This is the upright of a forklift-type mast, 40 a year, which carries a forward moment of 9.5 kN m and should lean less than 5 mm at the head, 2,855 mm above its foot. Guide channels lie on its two sides with their backs 220 mm apart, and the shelf on top must not bear on this part; foot bolts leave 235 mm of depth from the front face. A lifting chain, 68 x 21 mm, returns upward inside, 111 mm behind the front face, from an idler unit 106 mm wide and 150 mm high that enters through the front, centred 223 mm above the foot, shifts 15.5 mm up and down, and is held by M10 screws 76 mm each side and 45 mm above and below its centre, while switches, brackets and clamps need 24 more threads, M4 to M16.

A closed section suits the job: it is stiff, and the returning chain can run inside it. The guides fix 220 mm of width, and a square tube also fits the depth. At 220 x 220 x 10 the second moment is about 59 million mm⁴, so the head leans 9.5e6 x 2,855² / (2 x 210,000 x 59e6) = 3.1 mm, before the guides help.

The idler needs a window in the front wall. It is 110 x 200 mm: 2 mm beside the unit on each side and 9.5 mm above and below at the ends of its shift. Corners of R10 avoid sharp notches. The section left there carries about 27 MPa.

The 10 mm wall takes every thread directly, with a full diameter for M10. Stock S355 tube is sawn, milled for the window, drilled and tapped. It is 2,854 mm long, so it ends 1 mm below the shelf and can't lift it off its seats.

CAD program (build123d, mm):

```python
"""Column. The origin is the middle of its foot end, and the front face is at y = -110.

The places of screws are first given in the whole machine's coordinates, where the front face is at y = 55 and the foot end at z = 265; `own` brings them here.
"""

import math
from functools import cache
from typing import NamedTuple
from build123d import *

X, Y, Z = Vector(1, 0, 0), Vector(0, 1, 0), Vector(0, 0, 1)
SIDES = (1, -1)  # right, left
UP = (Align.CENTER, Align.CENTER, Align.MIN)
DOWN = (Align.CENTER, Align.CENTER, Align.MAX)
LEAD_IN = 0.5
EDGE_BREAK = 0.4
TRAVEL_BACK, TRAVEL_OUT = 200, 1540  # to the buffers
LIFT_DOWN, LIFT_UP = 45, 1530
TRAVEL_FINAL, LIFT_FINAL = 70, 20  # the final limits trip so far before the buffers: from full speed, relay and brake need 57 and 15
GUIDE_H = 55
SLEEPER_T = 20
TRACK_X = 150
RAIL_W = 50
RAIL_H = 120
RAIL_X = TRACK_X + GUIDE_H + RAIL_W / 2
RAIL_TOP = SLEEPER_T + RAIL_H
CLIP_X = -236
CLIP_ARM = 11
CLIP_T = 1.5
CLIP_Y = (-1130, -413, 100, 620, 900)
SIDE_CLIP_Y, SIDE_CLIP_Z, MAST_CLIP_Y, MAST_CLIP_Z = (340, 800), 110, 245, (2600, 2200, 1800)
SWITCH_W = 40
SWITCH_RAIL_T = 28
SWITCH_RAIL_SUNK = 8
SWITCH_RAIL_SCREWS = 24
TRAVEL_SWITCH_Y, OVERTRAVEL_Y = (-1145, 660), -1390
LIFT_SWITCH_Y, LIFT_SWITCH_Z = 222, (1210, 2860)
SWITCH_BLOCK_SCREWS = (22, 78)
FLAG_W = 80
FINAL_FLAG_Y = OVERTRAVEL_Y + SWITCH_W / 2 + TRAVEL_OUT - TRAVEL_FINAL + FLAG_W / 2
REAR_OVERTRAVEL_Y = FINAL_FLAG_Y + FLAG_W / 2 + TRAVEL_BACK - TRAVEL_FINAL - SWITCH_W / 2
LIFT_FLAG_H = 265
LIFT_FLAG_Z = 1160
LIFT_FINAL_Z = (LIFT_FLAG_Z - LIFT_DOWN + LIFT_FINAL, LIFT_FLAG_Z + LIFT_FLAG_H + LIFT_UP - LIFT_FINAL)  # their heads, on the left of the mast
HUB_T = 25
HUB_X = -48
HUB_Z = 1535
HUB_SCREWS = [(0, -85), (0, 85)]
COUPLING_X = 19
COUPLING_Z = 800
COUPLING_SCREWS = (68, 35)
CLAMP_BLOCK_SCREWS = 56
DECK_CLAMP_H, DECK_CLAMP_X, DECK_CLAMP_Y, MAST_CLAMP_H, MAST_CLAMP_X, MAST_CLAMP_Z = 22, 104, 435, 37, 59, 3005
DECK_Z, DECK_T = 215, 25
DECK_TOP = DECK_Z + DECK_T
BRACKET_T = 5
FOOT_T = 25
MAST_Z, MAST_L, MAST_FRONT = DECK_TOP + FOOT_T, 2855, 55
MAST_TOP = MAST_Z + MAST_L
COLUMN_W, COLUMN_T, COLUMN_R = 220, 10, 20
MAST_BACK = MAST_FRONT + COLUMN_W
HEAD_FACING = 1  # taken off the guides and the head bar after welding; the column ends so far under them, and doesn't bear the shelf
LOCK_Z = 1165
LOCK_PARKED_X = -60
SHELF_T = 25
MAST_BRACKET_Z = 1555
MAST_BRACKET_SCREWS = [(y, MAST_BRACKET_Z + z) for y in (214, 240) for z in (-40, 40)]
CHAIN_PITCH = 25.4
CHAIN_LINKS = 238
SPROCKET_TEETH = 17
CHAIN_RUN = (CHAIN_LINKS - SPROCKET_TEETH) / 2  # pitches between the sprockets
HOIST_AXIS_H = 150
HOIST_Z = MAST_TOP + SHELF_T + HOIST_AXIS_H
IDLER_Z = HOIST_Z - CHAIN_RUN * CHAIN_PITCH
ANGLE_T = 15
ANGLE_SLOT_X = 76
ANGLE_SLOT_Z = 45
WINDOW_W, WINDOW_H, WINDOW_R = 110, 200, 10
GUARD_T = 3
GUARD_SCREWS = [(x, 3070) for x in (-30, 30)]
PITCH = {4: 0.7, 5: 0.8, 6: 1, 8: 1.25, 10: 1.5, 12: 1.75, 16: 2, 20: 2.5}
CLEARANCE = {4: 4.5, 5: 5.5, 6: 6.6, 8: 9, 10: 11, 12: 13.5, 16: 17.5, 20: 22}  # ISO 273 medium
CORE = {4: 3.3, 5: 4.2, 6: 5, 8: 6.8, 10: 8.5, 12: 10.2, 16: 14, 20: 17.5}
COUNTERBORE = {6: 11, 12: 20}
CAP, HEX, SUNK, BUTTON = "ISO4762", "ISO4017", "ISO10642", "ISO7380"
HEADS = {  # across, high, key
    CAP: {4: (7, 4, 3), 5: (8.5, 5, 4), 6: (10, 6, 5), 8: (13, 8, 6), 10: (16, 10, 8), 12: (18, 12, 10)},
    HEX: {8: (13, 5.3, 0), 10: (16, 6.4, 0), 16: (24, 10, 0), 20: (30, 12.5, 0)},
    SUNK: {10: (22.4, 6.2, 6)},
    BUTTON: {6: (10.5, 3.3, 4)},
}
WASHERS = {6: (6.4, 12, 1.6), 10: (10.5, 20, 2), 16: (17, 30, 3), 20: (21, 37, 3)}  # ISO 7089
FLIP = Rot(180, 0, 0)


class Holes(NamedTuple):
    """Holes of one kind: clear, pointed (blind), sunk, tapped, fine (tapped), blind (tapped), reamed, pocket or seat. At each mouth, z points out of the metal."""
    at: list
    d: float
    depth: float
    kind: str = "clear"
    head: float = 0

    @property
    def drilled(self):
        """Diameter and depth of the drill in a hole that ends in its point."""
        return (CORE[self.d], self.depth + 3 * PITCH[self.d]) if self.kind == "blind" else (self.d, self.depth)

    def from_behind(self):
        return self._replace(at=[mouth * Pos(0, 0, -self.depth) * FLIP for mouth in self.at])


class Screws(NamedTuple):
    """Screws of one size. `at` lies where each crosses the joint, with z toward its head, which bears `grip` further out."""
    name: str
    standard: str
    m: int
    length: float
    grip: float
    at: list

    def only(self, *which):
        return self._replace(at=[self.at[k] for k in which])

    def out(self, distance):
        return [place * Pos(0, 0, distance) for place in self.at]

    def clear(self, thickness=None):
        depth = thickness or self.grip
        if self.standard == SUNK:
            return Holes(self.out(depth), CLEARANCE[self.m], depth, "sunk", HEADS[SUNK][self.m][0])
        return Holes(self.out(depth), CLEARANCE[self.m], depth)

    def counterbore(self, thickness):
        return Holes(self.out(thickness), COUNTERBORE[self.m], thickness - self.grip, "pocket")

    def tapped(self, thickness):
        return Holes(self.at, self.m, thickness, "tapped")

    def blind(self):
        return Holes(self.at, self.m, math.ceil(self.length - self.grip + 1.5 * PITCH[self.m]), "blind")

    def placed(self):
        return [seat * make_screw(self.standard, self.m, self.length) for seat in self.out(self.grip)]


def frame(origin, x_dir, z_dir):
    return Plane(origin, x_dir=x_dir, z_dir=z_dir).location


def facing(way, points):
    """Places whose z points that way."""
    return [frame(point, Y if abs(way.X) else X, way) for point in points]


def own(place, *groups):
    """The holes of the product as the piece that stands at `place` has them."""
    return [holes._replace(at=[place.inverse() * mouth for mouth in holes.at]) for holes in groups]


CLIP_AT = [Pos(CLIP_X, y, RAIL_TOP) for y in CLIP_Y] + [frame((-RAIL_X - RAIL_W / 2, y, SIDE_CLIP_Z), -Z, -X) for y in SIDE_CLIP_Y]
MAST_CLIP_AT = [frame((-COLUMN_W / 2, MAST_CLIP_Y, z), -Y, -X) for z in MAST_CLIP_Z]
TRAVEL_RAIL_AT = [frame((RAIL_X, y, RAIL_TOP), Y, Z) for y in TRAVEL_SWITCH_Y]
LIFT_RAIL_AT = [frame((COLUMN_W / 2, LIFT_SWITCH_Y, z), Z, X) for z in LIFT_SWITCH_Z]
SWITCH_BLOCK_AT = [frame((-RAIL_X, y, RAIL_TOP), Y, Z) for y in (OVERTRAVEL_Y, REAR_OVERTRAVEL_Y)]
LIFT_BLOCK_AT = [frame((-COLUMN_W / 2, LIFT_SWITCH_Y, z - way * SWITCH_W / 2), way * Z, -X) for z, way in zip(LIFT_FINAL_Z, SIDES)]
COLUMN_AT = Pos(0, MAST_FRONT + COLUMN_W / 2, MAST_Z)
DECK_CLAMP_AT, MAST_CLAMP_AT = Pos(DECK_CLAMP_X, DECK_CLAMP_Y, DECK_TOP), frame((MAST_CLAMP_X, MAST_BACK, MAST_CLAMP_Z), X, Y)
HUB_AT = frame((HUB_X, MAST_BACK, HUB_Z), -X, Y)
CLIP_SCREWS, MAST_CLIP_SCREWS = (Screws(name, CAP, 4, 10, 2 * CLIP_T, [clip * Pos(CLIP_ARM, 0) for clip in clips]) for name, clips in (("Clip screw", CLIP_AT), ("Mast clip screw", MAST_CLIP_AT)))
TRAVEL_RAIL_SCREWS, LIFT_RAIL_SCREWS = (Screws(name, CAP, 6, 30, SWITCH_RAIL_T - SWITCH_RAIL_SUNK + WASHERS[6][2], [rail * Pos(s * SWITCH_RAIL_SCREWS / 2, 0) for rail in rails for s in SIDES])
                                        for name, rails in (("Travel rail screw", TRAVEL_RAIL_AT), ("Lift rail screw", LIFT_RAIL_AT)))
BLOCK_SCREWS, LIFT_BLOCK_SCREWS = (Screws(name, CAP, 6, 30, SWITCH_RAIL_T - SWITCH_RAIL_SUNK, [block * Pos(x, 0) for block in blocks for x in SWITCH_BLOCK_SCREWS])
                                   for name, blocks in (("Switch block screw", SWITCH_BLOCK_AT), ("Lift block screw", LIFT_BLOCK_AT)))
ANGLE_SCREWS = Screws("Idler bracket screw", CAP, 10, 30, ANGLE_T + WASHERS[10][2], facing(-Y, [(s * ANGLE_SLOT_X, MAST_FRONT, IDLER_Z + k * ANGLE_SLOT_Z) for s in SIDES for k in SIDES]))
LOCK_BOLT = Screws("Carriage locking bolt", HEX, 16, 60, 0, facing(Y, [(LOCK_PARKED_X, MAST_BACK, LOCK_Z)]))  # parked in the back of the column
COUPLING_FIXING = Screws("Coupling bracket screw, thread lock", CAP, 6, 16, BRACKET_T, facing(Y, [(COUPLING_X + s * COUPLING_SCREWS[0] / 2, MAST_BACK, COUPLING_Z - COUPLING_SCREWS[1]) for s in SIDES]))
DECK_CLAMP_SCREWS, MAST_CLAMP_SCREWS = (Screws(name, CAP, 5, high + 8, high, [at * Pos(s * CLAMP_BLOCK_SCREWS / 2, 0) for s in SIDES])
                                        for name, high, at in (("Deck clamp screw", DECK_CLAMP_H, DECK_CLAMP_AT), ("Mast clamp screw", MAST_CLAMP_H, MAST_CLAMP_AT)))
GUARD_FIXING = Screws("Guard screw, thread lock", CAP, 6, 12, GUARD_T, facing(Y, [(x, MAST_BACK, z) for x, z in GUARD_SCREWS]))
HUB_FIXING = Screws("Sensor box screw", CAP, 4, 35, HUB_T, [HUB_AT * Pos(*spot) for spot in HUB_SCREWS])
MAST_BRACKET_FIXING = Screws("Mast bracket screw, thread lock", CAP, 8, 16, BRACKET_T, facing(X, [(COLUMN_W / 2, y, z) for y, z in MAST_BRACKET_SCREWS]))
COLUMN_HOLES = own(COLUMN_AT, *[screws.tapped(COLUMN_T) for screws in (ANGLE_SCREWS, LIFT_RAIL_SCREWS, LIFT_BLOCK_SCREWS, MAST_BRACKET_FIXING, GUARD_FIXING, HUB_FIXING,
                                                                      COUPLING_FIXING, MAST_CLAMP_SCREWS, MAST_CLIP_SCREWS, LOCK_BOLT)])


def drill(*groups):
    """Cuts groups of holes into the part that is being built."""
    for holes in groups:
        r = holes.d / 2
        with Locations(*holes.at):
            Cylinder(r, holes.depth, align=DOWN, mode=Mode.SUBTRACT)
            if holes.kind in ("blind", "pointed"):
                core, depth = holes.drilled
                Cylinder(core / 2, depth, align=DOWN, mode=Mode.SUBTRACT)
                with Locations((0, 0, -depth)):
                    Cone(0, core / 2, core / 2 / math.tan(math.radians(59)), align=DOWN, mode=Mode.SUBTRACT)
            mouth = {"sunk": holes.head / 2 - r, "reamed": LEAD_IN, "seat": LEAD_IN}.get(holes.kind)
            if mouth:
                Cone(r, r + mouth, mouth, align=DOWN, mode=Mode.SUBTRACT)


def tube_section(w, h, wall, radius):
    with BuildSketch() as section:
        RectangleRounded(w, h, radius)
        RectangleRounded(w - 2 * wall, h - 2 * wall, radius - wall, mode=Mode.SUBTRACT)
    return section.sketch


def hexagon(across_flats, height, z=0, mode=Mode.ADD):
    with BuildSketch(Plane.XY.offset(z)) as flats:
        RegularPolygon(across_flats / 2, 6, major_radius=False)
    extrude(flats.sketch, amount=height, mode=mode)


@cache
def make_screw(standard, m, length):
    across, high, key = HEADS[standard][m]
    with BuildPart() as screw:
        Cylinder(m / 2, length, align=DOWN)
        chamfer(screw.edges().group_by(Axis.Z)[0], 0.6)
        if standard == HEX:
            hexagon(across, high)
        elif standard == SUNK:
            Cone(m / 2, across / 2, high, align=DOWN)
            hexagon(key, -0.6 * high, mode=Mode.SUBTRACT)
        else:
            Cylinder(across / 2, high, align=UP)
            fillet(screw.edges().group_by(Axis.Z)[-1], high * (0.8 if standard == BUTTON else 0.1))
            hexagon(key, -0.55 * high, high, Mode.SUBTRACT)
    return screw.part


with BuildPart() as column:
    extrude(tube_section(COLUMN_W, COLUMN_W, COLUMN_T, COLUMN_R), amount=MAST_L - HEAD_FACING)
    chamfer(column.edges().group_by(Axis.Z)[-1], EDGE_BREAK)
    with BuildSketch(Plane.XZ.offset(COLUMN_W / 2)):
        with Locations((0, IDLER_Z - MAST_Z)):
            RectangleRounded(WINDOW_W, WINDOW_H, WINDOW_R)  # the idler stands in it
    extrude(amount=-COLUMN_T, mode=Mode.SUBTRACT)
    drill(*COLUMN_HOLES)

result = column.part
```
